Design the straight bar that tiles are pushed along on our wet saw. Heights are from the table top, lengths from the bar's front end. Two blocks hold it from inside, one over the first 64 mm and one from 427 to 513 mm. Each is 24.6 mm wide with its top at 14 mm. M4 button-head screws, heads 7.6 mm across and 2.2 mm high, go down into them at 18, 53, 438 and 475 mm. The rear block must be adjustable lengthwise by a few tenths. A sliding guide straddles the bar: 32.8 mm wide inside, riding at 17 mm on two rails centred 13.5 mm each side of the middle, with its roof at 18.8 mm. The front end is gripped at 32 mm, and a tile pushes sideways with 50 N, as far back as 460 mm. Wet grit; 20,000 a year.

The same section runs from end to end, so this is an extrusion: aluminium 6063-T6, sawn to 513 mm, drilled and anodised against water and wear.

An open-bottomed channel takes the blocks inside. It's 32 mm wide for a running fit in the guide, with 3.5 mm sides and a 3 mm top. Held only at the front, it bends by 50 × 428³/(3 × 69,000 × 23,000) = 0.8 mm under a push at 460 mm, but by only 0.13 mm under one at 264 mm, and it springs back.

The screw heads would foul the guide, so a groove 1 mm deep runs along the top. The heads then stand 1.2 mm proud under a 1.8 mm gap. Each side is relieved by 0.7 mm between two bands, and the lower band meets the tile. The underside stays 1.5 mm off the table. Front holes are 4.5 mm; the rear ones are 5.5 mm, to set the rear block.

The model, in FreeCAD:

```python
"""Fence. The table top is at z = 171, the bar's front end at y = -264."""

import FreeCAD as App
import Part
from FreeCAD import Vector

FENCE_Y = (-264, 249)
FENCE_W = 32
FENCE_Z = 172.5
FENCE_TOP = 188
FENCE_WALL = 3.5
FRONT_SCREWS, REAR_SCREWS = [(0, -246), (0, -211)], [(0, 174), (0, 211)]
FENCE_HOLE = 4.5
REAR_HOLE = 5.5  # room to set the rear block lengthwise by a few tenths
LUG_TOP = FENCE_TOP - 3


def fence_section():
    w, z, top, t = FENCE_W / 2, FENCE_Z, FENCE_TOP, FENCE_WALL
    half = [(5.5, top - 1), (6.5, top), (w - 0.8, top), (w, top - 0.8), (w, top - 3), (w - 0.7, top - 3.7), (w - 0.7, z + 3.7), (w, z + 3), (w, z + 0.4), (w - 0.4, z), (w - t, z), (w - t, LUG_TOP - 0.2), (w - t - 0.2, LUG_TOP)]
    return half + [(-x, z) for x, z in reversed(half)]


def screw_holes(points, diameter):
    return [Part.makeCylinder(diameter / 2, FENCE_TOP - LUG_TOP + 2, Vector(x, y, LUG_TOP - 1)) for x, y in points]


points = [Vector(x, FENCE_Y[0], z) for x, z in fence_section()]
section = Part.Face(Part.makePolygon(points + points[:1]))
fence = section.extrude(Vector(0, FENCE_Y[1] - FENCE_Y[0], 0))
fence = fence.cut(screw_holes(FRONT_SCREWS, FENCE_HOLE) + screw_holes(REAR_SCREWS, REAR_HOLE))

result = fence
Part.show(result)
```
